The magnet carrier of a servo rotor is split lengthwise into three identical cores, each 25 mm long. I want one part number for all three.

Each core carries eight magnets with flat backs, 8.4 mm wide, 24.8 mm long and 3 mm thick at the middle. Their rounded outsides must form a 29 mm circle. The magnets are bonded and need to be placed without a jig. To smooth the torque, each core must sit 5° round from the one before, yet all three share one straight key.

The shaft is 13.97 mm in diameter; its key is 3 mm wide and stands 1.2 mm above the surface. The cores slide on and are bonded. Peak torque is 7 N m over the three, at up to 4,500 rpm. The field in the core is nearly constant. That makes 30,000 cores a year.

Because the field hardly changes, the core needs no thin sheets against eddy currents. It can be one solid piece of iron powder, pressed along the shaft and sintered. The section is the same all the way through, so the die forms the outside and a core rod the notches; only the bore is reamed.

The outside is an octagon 23 mm across flats: 11.5 mm plus a 3 mm magnet gives the 14.5 mm radius. A 0.6 mm nib at each corner places the magnets with 0.15 mm of play a side.

One part gives three angles by having three key notches, at −130, 0 and 130°. Three poles span 135°, so moving to the next notch turns the magnets 5°. Three is an odd number, though, so it also brings north where south should be. The middle core's magnets must therefore be bonded with north and south swapped, seen from its notches, so that each row along the shaft has one polarity. With all three cores bonded alike, the middle one would work against the others and leave under a third of the torque. Each notch is 3.04 mm wide and 1.4 mm deep, and at least 3 mm of iron remains outside it. A core's share of the torque puts about 310 N on the key, under 15 MPa. Chamfers of 0.5 mm ease the bore onto the shaft.

CAD program (FreeCAD, mm):

```python
"""Rotor pack."""

import math
import FreeCAD as App
import Part
from FreeCAD import Vector

LEAD_IN = 0.5
SHEET = 0.5
SHEETS = 150
STACK_L = SHEET * SHEETS
POLES, PACKS, SKEW = 8, 3, 5
PACK_L = STACK_L / PACKS
CORE_AF, CORE_BORE, NIB_H = 23, 14, 0.6
MAGNET_W = 8.4
MAGNET_PLAY = 0.15
ROTOR_KEY_W = 3
NOTCH_DEPTH = 1.4
NOTCH_PLAY = 0.04
NOTCH_ANGLES = [k * (3 * 360 / POLES - SKEW) for k in (-1, 0, 1)]  # each pack takes the key in another notch, which sets its skew


def polar(r, angle):
    return r * math.cos(math.radians(angle)), r * math.sin(math.radians(angle))


def turned(profile):
    """Revolves an outline of (radius, z) about z."""
    points = [Vector(r, 0, z) for r, z in profile]
    face = Part.Face(Part.makePolygon(points + points[:1]))
    return face.revolve(Vector(0, 0, 0), Vector(0, 0, 1), 360)


PACK_BORE = [(CORE_BORE / 2 + LEAD_IN, 0), (CORE_BORE / 2, LEAD_IN), (CORE_BORE / 2, PACK_L - LEAD_IN), (CORE_BORE / 2 + LEAD_IN, PACK_L)]


def core_outline():
    """An octagon with a nib at each corner, which places the magnets."""
    x, y = CORE_AF / 2, MAGNET_W / 2 + MAGNET_PLAY
    out, aside = polar(NIB_H, 180 / POLES)
    pole = ((x + out, -y - aside), (x, -y), (x, y), (x + out, y + aside))
    return [Vector(u * c - v * s, u * s + v * c, 0) for c, s in (polar(1, k * 360 / POLES) for k in range(POLES)) for u, v in pole]


def pack_notches():
    width = ROTOR_KEY_W + NOTCH_PLAY
    notch = Part.makeBox(2 * NOTCH_DEPTH, width, PACK_L, Vector(CORE_BORE / 2 - NOTCH_DEPTH, -width / 2, 0))
    notch = notch.makeFillet(0.3, [e for e in notch.Edges if e.BoundBox.ZLength > PACK_L / 2])
    return [notch.rotated(Vector(0, 0, 0), Vector(0, 0, 1), angle) for angle in NOTCH_ANGLES]


outline = core_outline()
pack = Part.Face(Part.makePolygon(outline + outline[:1])).extrude(Vector(0, 0, PACK_L))
pack = pack.cut(turned([(0, 0), *PACK_BORE, (0, PACK_L)]))
pack = pack.cut(pack_notches())

result = pack
Part.show(result)
```
